This part keeps the heat of a well from the control space in front of it. Datum: top of the floor board, on the well's centre line; x across, heights up, in mm.

- Well wall: flat front face, 153.9 wide.
- Side boards: 5 thick, outer faces 164.5 apart; this part closes off their ends.
- Floor board: 5 thick, with two mortises 11 × 5.5 at x ±76, centred 2.8 in front of the wall. They alone locate its foot.
- Gasket above: underside at height 65.2.
- A ledge of the hot plate, 140 wide, comes forward at heights 11 to 20.5, with a 0.8 thick switch flange on top. Heater leads come out below it, at x 23. The switch's round body, 15 in diameter, stands on the ledge at x −50.5 and reaches height 31.5; its back is 5.8 in front of the wall.
- It is lowered from above once all these but the gasket are in place.
- Hot side about 135 °C; no load.
- 1,500 a year.

With no load and a hot wall behind it, a flat ceramic fibre board 5 mm thick is enough, cut to outline in one pass.

It is 164.5 mm long, so it covers the ends of both side boards, and 65.2 mm high, so it reaches the gasket. Two tenons, 10 mm wide and 5 mm deep, drop into the floor board's mortises with 0.5 mm of play in thickness and 1 mm in width. That places the board's foot without screws or glue. Alone, 0.5 mm of play over 5 mm of depth would let the top lean by about 6.5 mm, but the wall is 0.3 mm behind the board and the switch's body 0.5 mm in front, so the top stays within about 1.5 mm of upright.

The ledge and the leads are already there when the board goes in, so the opening has to be an arch that is open at the bottom. It is 141 mm wide and 27 mm high, which clears the ledge by 0.5 mm a side and 6.5 mm above. The legs left beside it are 11.8 mm wide, and each carries one tenon.

CAD program (FreeCAD, mm):

```python
"""Front insulation, drawn lying down: y is the height above the floor board, z the thickness from the well's side forward."""

import FreeCAD as App
import Part
from FreeCAD import Vector

HEIGHT = 86
FOOT_H = 8
COVER_T = 2.28
CEILING = HEIGHT - COVER_T
BAY_W = 149.5
CHASSIS_T = 1.52
FLOOR = FOOT_H + CHASSIS_T
WALL_T = 1.21
OVERHANG = 1
PAN_W = BAY_W + 2 * OVERHANG
WALL_X = PAN_W / 2 + WALL_T
GASKET_T = 4
BOARD_T = 5
BOARD_PLAY = 0.3
END_TENON = (76, 10)
BOARD_ARCH = (141, 27)
BOARD_H = CEILING - GASKET_T - FLOOR - BOARD_T
BOARD_X = WALL_X + BOARD_PLAY
length = 2 * (BOARD_X + BOARD_T)
tenon = END_TENON
arch = BOARD_ARCH

board = Part.makeBox(length, BOARD_H, BOARD_T, Vector(-length / 2, 0, 0))
tenons = [
    Part.makeBox(tenon[1], BOARD_T, BOARD_T, Vector(x - tenon[1] / 2, -BOARD_T, 0))
    for x in (-tenon[0], tenon[0])
]
board = board.multiFuse(tenons)
# passes the plate's ledge and the heater's leads
board = board.cut(Part.makeBox(arch[0], arch[1], BOARD_T, Vector(-arch[0] / 2, 0, 0)))

result = board.removeSplitter()
Part.show(result)
```
